A walking toy turns by reversing its motor: the right crank runs backward while the left one stands. This part sits on the left shaft and is the driven half of the one-way clutch between them.

Positions in mm along the axis, from the outer thrust face (0) inward:

- Left shaft: 1.5 across with a flat 0.5 from the axis, from 0 to 2.4; it must not turn in the part.
- Right shaft: 1.5 across, also with a flat 0.5 from the axis, ends at 2.7; it needs a running guide.
- Drive spring: 0.3 wire, 2.9 across outside, five turns, seated from 4.0 to 7.0. Its cut end pushes round the axis.
- The collar behind the spring has a 2.85 spigot that reaches in to 7.0, from a shoulder at 7.45. A single 0.3 step on the spigot's face, up to 6.7, pushes the spring's other end; it stands opposite the right shaft's flat.
- Body saddle, 4.75 across, under the part from 5.2 to 6.4; free room 5.1 across.
- Forward: carry 5.2 mN·m. Backward: slip with little drag, and re-engage at one angle only, with the two shafts' flats on opposite sides.
- The bare spring wire can't carry the forward torque in bending.
- 300,000 a year, greased.

Since the wire can't take 5.2 N·mm in bending, the part has to hold it. The spring lies in a cup 3.0 mm across, 0.05 mm off the coil all round. Driven forward, the coil opens onto the wall and works as a strut with 5.2/1.3 = 4 N of thrust. The wall is 0.8 mm thick; with the turns 0.54 mm apart it sees about 4/(0.54 × 0.8) = 9 MPa.

On the cup's floor is one tooth: a 0.3 mm step, as high as the wire, with a ramp that runs down over 270°. Forward, the wire's end butts on the step. Backward, it rides up the ramp and drops off. A single tooth here and a single step on the collar give a single angle of engagement. The spring's five whole turns bring the two steps into line, so this one stands on the side of the left shaft's flat, and the clutch engages with the flats opposed.

Under load they don't stay opposed. The coil's mean radius grows from 1.3 to 1.35 mm before the wall carries it, and the left shaft falls back by up to 5 × 360° × (1 − 1.3/1.35) = 67°. This lag must come down, by a closer cup or fewer turns; the spring must still slip easily backward. How much lag the gait bears has to be tried on a walking toy.

Behind the floor a 1.6 mm pilot bore guides the right shaft, and a tight D bore 2.4 mm long grips the left one. The outside is 4.6 mm and runs in the saddle.

Acetal suits the sliding wire and the bearing. Cup, tooth and pilot all face one way, so one moulding core forms them.

The part in CadQuery (millimetres):

```python
"""Clutch housing. The cup's floor is z = 0, and its mouth looks down; the outer thrust face, the brief's 0, is z = 4.

Names that end in _Y are places across the toy from its middle, minus to the left; HUB_END_Y holds for both sides.
"""

import math

import cadquery as cq

PLAY, MOULDED_PLAY = 0.1, 0.15  # on the diameter round the spring and the right shaft; between the cup's mouth and the collar's shoulder
TIGHT = 0.05
LEAD_IN = 0.3
SHAFT_D = 1.5
SHAFT_FLAT = 0.5  # from the axis: the flats hold the cranks opposed
HUB_END_Y, GEAR_HUB_D = 10, 4.4  # thrust faces inside the side walls
COLLAR_Y = -1
COLLAR_L = 2
SPIGOT_L = 0.45
CLUTCH_WIRE, CLUTCH_R, CLUTCH_PITCH, CLUTCH_TURNS, CLUTCH_PRELOAD = 0.3, 1.3, 0.68, 5, 0.7
RAMP_H, RAMP_ANGLE = 0.3, 270
HOUSING_D = 4.6
PILOT_DEPTH = 1.6
SPRING_L = CLUTCH_TURNS * CLUTCH_PITCH + CLUTCH_WIRE - CLUTCH_PRELOAD
CUP_D = 2 * CLUTCH_R + CLUTCH_WIRE + PLAY  # under load the coil opens against the cup, which carries it
CUP_DEPTH = SPRING_L + SPIGOT_L - MOULDED_PLAY
SPRING_SEAT_Y = COLLAR_Y - COLLAR_L
CUP_FLOOR_Y = SPRING_SEAT_Y - SPRING_L


def lead_in(z, d, way, depth=LEAD_IN):
    """The chamfer at the mouth of a bore; way is 1 if the bore runs up from there."""
    cone = cq.Solid.makeCone(d / 2 + depth / 2, d / 2 - depth / 6, depth, cq.Vector(0, 0, z), cq.Vector(0, 0, way))
    return cq.Workplane(obj=cone)


def keyed_bore(mouth, end, turn=0):
    """A tight D bore for a shaft, between two heights. Its flat faces +x, or is turned; the lead-in spares the flat."""
    way = 1 if end > mouth else -1
    beyond_flat = (
        cq.Workplane("XY")
        .box(SHAFT_D, 2 * SHAFT_D, 3 * abs(end - mouth), centered=(False, True, True))
        .translate((SHAFT_FLAT - TIGHT / 2, 0, mouth))
    )
    return (
        cq.Workplane("XY", origin=(0, 0, mouth))
        .circle((SHAFT_D - TIGHT) / 2)
        .extrude(end - mouth)
        .union(lead_in(mouth, SHAFT_D - TIGHT, way))
        .cut(beyond_flat)
        .rotate((0, 0, 0), (0, 0, 1), turn)
    )


def ramp(way, outer):
    """The clutch tooth on the face z = 0: a step on +x, from which it runs down round the axis. way: 1 stands up, -1 hangs."""
    inner, steps = SHAFT_D / 2 + 0.15, 12
    sections = []
    for k in range(steps + 1):
        a = math.radians(-way * RAMP_ANGLE * k / steps)
        plane = cq.Plane(origin=(0, 0, 0), xDir=(math.cos(a), math.sin(a), 0), normal=(math.sin(a), -math.cos(a), 0))
        top = way * (RAMP_H - (RAMP_H + 0.02) * k / steps)
        points = [(inner, -way * 0.3), (outer, -way * 0.3), (outer, top), (inner, top)]
        sections.append(cq.Workplane(plane).polyline(points).close().val())
    return cq.Workplane(obj=cq.Solid.makeLoft(sections))


length = HUB_END_Y + CUP_FLOOR_Y
hub = cq.Workplane(obj=cq.Solid.makeCone(HOUSING_D / 2, GEAR_HUB_D / 2, length))
housing = (
    cq.Workplane("XY")
    .circle(HOUSING_D / 2)
    .extrude(-CUP_DEPTH)
    .union(hub)
    .faces(">Z")
    .edges()
    .chamfer(LEAD_IN)
    .cut(cq.Workplane("XY").circle(CUP_D / 2).extrude(-CUP_DEPTH))
    .cut(lead_in(-CUP_DEPTH, CUP_D - 0.1, 1))
    .union(ramp(-1, CUP_D / 2 + 0.1))
    .cut(cq.Workplane("XY").circle((SHAFT_D + PLAY) / 2).extrude(PILOT_DEPTH))
    .cut(keyed_bore(length, PILOT_DEPTH))
)

result = housing
```
